A touch guard in front of live busbars has two windows, each 196 mm high. Each needs a cover strip along its inner side.

- Guard sheet: 3 ±0.3 mm thick. The windows' corners are rounded to 1.4 mm.
- Cover the first 34 mm from the window's side edge, over the full height.
- In one window another cover begins 35.6 mm from that side edge.
- In the other window no cover adjoins the strip; the side of a switch stands 41 to 44 mm from that side edge. There one end edge steps 3 mm into the window, 34 mm from the side, and can stop the strip from sliding.
- The same part serves both windows, turned end for end.
- A hand may press on it with 100 N at mid-length.
- A 12 mm test finger must not get past it.
- It is fitted from the front, with no access behind the guard.
- 4,000 a year; -25 to +40 °C.

The strip closes a window next to live metal, so it is moulded in PC-ABS V0. At 36 x 201 mm it laps the window by 2.5 mm at each end and 1 mm at the side, and the sheet carries it when a hand presses.

That hand sets the section. 100 N in the middle of 196 mm gives 100 x 196 / 4 = 4,900 N mm. A plain 36 x 2 mm strip would see 4,900 / 24 = 204 MPa and break. Four webs, 11 mm deep, bring the stress down to about 25 MPa.

Two hooks at one end go behind the sheet first. The strip then swings in, and a spring clip snaps at the other end. The clip is folded into a U, 13 mm deep, to give it length to bend. Hooks and clip leave 3.4 mm for the sheet, enough for the thickest at 3.3 mm.

Lugs reach into the window at the clip's end. The outer one stands 1 mm short of the step in its edge, which stops the strip from sliding where no other cover adjoins.

The model, in build123d:

```python
"""Narrow strip. Z = 0 lies on the guard's face, and Z points to the front. The window's side edge lies at X = -26, and its end edges at Y = -98 and 98."""

from build123d import *

DRAFT = 0.5
CUT = Mode.SUBTRACT
GUARD_T = 3
SHEET_TOLERANCE = 0.3  # of the guard's thickness, as supplied
GUARD_GROOVE = GUARD_T + SHEET_TOLERANCE + 0.1  # between a strip and its barbs
FIELD_HALF = 98
STRIP_RIB = 18
STRIP_HALF = 100.5
STRIP_T = 2
RELIEF_W, RELIEF_DEPTH = 6, 0.4
CLIP_W, CLIP_NOTCH_W, CLIP_NOTCH_DEPTH = 8, 11, 3.8
CLIP_DEPTH, CLIP_T, CLIP_BARB = 13, 1.5, 1.1
STRIP_HOOK_DEPTH = 7
STRIP_LUG_W = 14
STRIP_LUG_T = 1.5
STRIP_BARB = 1.6
STRIP_WEB_X, STRIP_WEB_T, STRIP_WEB_H, STRIP_WEB_HALF, STRIP_PLAY = 5, 1.3, 11, 90, 0.2
ORIGIN = [(0, 0)]


def rect(x0, x1, y0, y1, r=0, at=ORIGIN):
    with BuildSketch() as sketch:
        with Locations(*at), Locations(((x0 + x1) / 2, (y0 + y1) / 2)):
            if r:
                RectangleRounded(abs(x1 - x0), abs(y1 - y0), r)
            else:
                Rectangle(abs(x1 - x0), abs(y1 - y0))
    return sketch.sketch


def poly(points, r=0, at=ORIGIN):
    clockwise = sum((b[0] - a[0]) * (b[1] + a[1]) for a, b in zip(points, [*points[1:], points[0]])) > 0
    with BuildSketch() as sketch:
        with Locations(*at):
            Polygon(*(points[::-1] if clockwise else points), align=None)
        if r:
            fillet(sketch.vertices(), r)
    return sketch.sketch


def pair(x, y=0):
    return [(-x, y), (x, y)]


def pad(sketch, start, end, draft=DRAFT, plane=Plane.XY, mode=Mode.ADD, r=0):
    """Extrudes a sketch between two heights over a plane. It narrows toward the end by its draft, and r rounds the end's edges."""
    solids = extrude(sketch, amount=abs(end - start), mode=Mode.PRIVATE).solids()
    if draft:
        solids = [solid.draft(solid.faces().sort_by(Axis.Z)[1:-1], Plane.XY, draft) for solid in solids]
    if r:
        solids = [solid.fillet(r, solid.faces().sort_by(Axis.Z)[-1].edges()) for solid in solids]
    prism = Part(list(solids))
    if end < start:
        prism = mirror(prism, Plane.XY, mode=Mode.PRIVATE)
    return add(plane.offset(start) * prism, mode=mode)


def pocket(sketch, start, end, draft=DRAFT, plane=Plane.XY, r=0):
    return pad(sketch, start, end, draft, plane, CUT, r)


def across(section, half, mode=Mode.ADD):
    """Extrudes a section in Y and Z to both sides along X."""
    return pad(section, -half, half, 0, Plane.YZ, mode)


ribs = (-STRIP_RIB, 0)

edge, lug = FIELD_HALF - 0.1, STRIP_LUG_W / 2
# The barbs pass behind the thickest sheet, and a ramp at the root of the clip's takes up the play
clip_barb = [(-CLIP_BARB, -GUARD_GROOVE - 0.5), (-CLIP_BARB, -GUARD_GROOVE), (GUARD_T - GUARD_GROOVE, -GUARD_GROOVE), (0, -GUARD_T)]
hook_barb = [(-STRIP_BARB, -GUARD_GROOVE - 1), (-STRIP_BARB, -GUARD_GROOVE), (0, -GUARD_GROOVE)]
# Sections, inward from the window's edge
clip = [(CLIP_NOTCH_DEPTH, 0), (CLIP_NOTCH_DEPTH + CLIP_T, 0), (CLIP_NOTCH_DEPTH + CLIP_T - 0.2, -CLIP_DEPTH), (0.3, -CLIP_DEPTH), (0.1, -STRIP_HOOK_DEPTH), *clip_barb,
        (0, 0.5), (CLIP_T, 0.5), (CLIP_T + 0.3, CLIP_T - CLIP_DEPTH), (CLIP_NOTCH_DEPTH - 0.2, CLIP_T - CLIP_DEPTH)]
hook = [(0, 0), (STRIP_LUG_T, 0), (STRIP_LUG_T - 0.1, -STRIP_HOOK_DEPTH), (0.4, -STRIP_HOOK_DEPTH), *hook_barb]
with BuildSketch() as bow:
    add(poly([(y - edge, z) for y, z in clip]))
    fillet(bow.vertices().group_by(Axis.Y)[1], 0.8)
    fillet(bow.vertices().group_by(Axis.Y)[0], 0.8 + CLIP_T)
with BuildPart() as strip:
    pad(rect(ribs[0] - STRIP_RIB / 2, ribs[-1] + STRIP_RIB / 2, -STRIP_HALF, STRIP_HALF), 0, STRIP_T / 2, 0)
    for x in ribs:
        # Bevelled rib, one of two that make up the full width
        pad(rect(x - STRIP_RIB / 2, x + STRIP_RIB / 2, -STRIP_HALF, STRIP_HALF), STRIP_T / 2, STRIP_T, 45)
        # Hook at one end, and at the other a lug that keeps the strip from sliding
        pad(poly([(edge - y, z) for y, z in hook]), x - lug, x + lug, 0, Plane.YZ)
        pad(rect(-lug, lug, 0, STRIP_LUG_T, at=[(x, STRIP_PLAY - edge)]), 0, -GUARD_T, 0)
        # Two webs stiffen it against a hand
        pad(rect(-STRIP_WEB_T / 2, STRIP_WEB_T / 2, -STRIP_WEB_HALF, STRIP_WEB_HALF, at=[(x + dx, 0) for dx, _ in pair(STRIP_WEB_X)]), 0, -STRIP_WEB_H)
    # Relief for a screwdriver, over the outer hook
    pocket(rect(-RELIEF_W / 2, RELIEF_W / 2, edge, STRIP_HALF, at=[(x, 0) for x in ribs[1:]]), 0, RELIEF_DEPTH, 0)
    # Spring clip in its notch
    pocket(rect(-CLIP_NOTCH_W / 2, CLIP_NOTCH_W / 2, -STRIP_HALF, CLIP_NOTCH_DEPTH - edge), -GUARD_T, STRIP_T, 0)
    across(bow.sketch, CLIP_W / 2)

result = strip.part
```
